- Drives a gear wheel at half the motor's speed, to move a piston slowly.
- Wheel: 44 teeth, module 0.5, 20°, face 4 mm; centres 16.5 mm apart.
- Datum: outer face of the motor's mounting plate, z 0. The wheel's teeth lie from z 1.1 to z 5.1.
- Motor shaft: 3 mm, ends at z 9, with a flat 0.5 mm deep along all of that length.
- A shaft bearing stands out to z 0.5; the housing's floor is at z 11.1, in a pocket 13 mm across.
- 0.22 N m at 64 rpm, both ways, a few minutes a day.
- Greased, in dry air.
- 30 a year.

Half speed against 44 teeth means 22 teeth, and module 0.5 then gives the 16.5 mm centres. The pitch diameter is 11 mm.

The tooth force is 0.22 N m / 5.5 mm = 40 N. On a 4 mm face that bends the tooth root with 40 / (4 × 0.5 × 0.33) = 61 MPa, which free-cutting brass carries. Brass also turns and hobs easily.

The hub is 9 mm across, smaller than the 9.75 mm root circle, so the hob can run out over it. It is 5 mm long and takes an M2.5 × 3 set screw at z 7.6, on the motor's flat. The screw ends 0.5 mm below the hub's surface.

The pinion spans z 1.1 to 10.1: 0.6 mm off the bearing and 1 mm off the pocket's floor. Each tooth is 0.06 mm thinner than nominal, which gives the pair backlash.

The model, in CadQuery:

```python
"""Pinion. Its z 0 is the toothed end, 1.1 mm off the outer face of the motor's mounting plate."""

import math
import cadquery as cq

MODULE = 0.5
PINION_TEETH = 22
BACKLASH = 0.06
GEAR_HUB_L = 5
GEAR_W = 4
PINION_HUB = 9
PINION_BORE = 3


def polar(r, angle):
    return r * math.cos(math.radians(angle)), r * math.sin(math.radians(angle))


teeth = PINION_TEETH
hub = PINION_HUB
hole = PINION_BORE
screw = 2.5

pitch = MODULE * teeth / 2
base, root, tip = pitch * math.cos(math.radians(20)), pitch - 1.25 * MODULE, pitch + MODULE


def half_tooth(r):
    angle = math.acos(min(base / r, 1))
    return math.degrees((math.pi * MODULE / 2 - BACKLASH) / (2 * pitch) + math.tan(math.radians(20)) - math.radians(20) - math.tan(angle) + angle)


radii = (root, pitch - 0.3 * MODULE, tip)

profile = cq.Workplane("XY").moveTo(*polar(root, -half_tooth(root)))
for k in range(teeth):
    rise, fall = ([polar(r, k * 360 / teeth + s * half_tooth(r)) for r in radii] for s in (-1, 1))
    if k > 0:
        profile = profile.lineTo(*rise[0])
    profile = (
        profile.threePointArc(rise[1], rise[2])
        .lineTo(*fall[2])
        .threePointArc(fall[1], fall[0])
    )

gear = (
    profile.close()
    .extrude(GEAR_W)
    .faces(">Z")
    .workplane(origin=(0, 0, 0))
    .circle(hub / 2)
    .extrude(GEAR_HUB_L)
    .faces(">Z")
    .workplane(origin=(0, 0, 0))
    .hole(hole)
)
screw_hole = (
    cq.Workplane("YZ", origin=(0, 0, GEAR_W + GEAR_HUB_L / 2))
    .circle(screw / 2)
    .extrude(hub)
)

result = gear.cut(screw_hole)
```
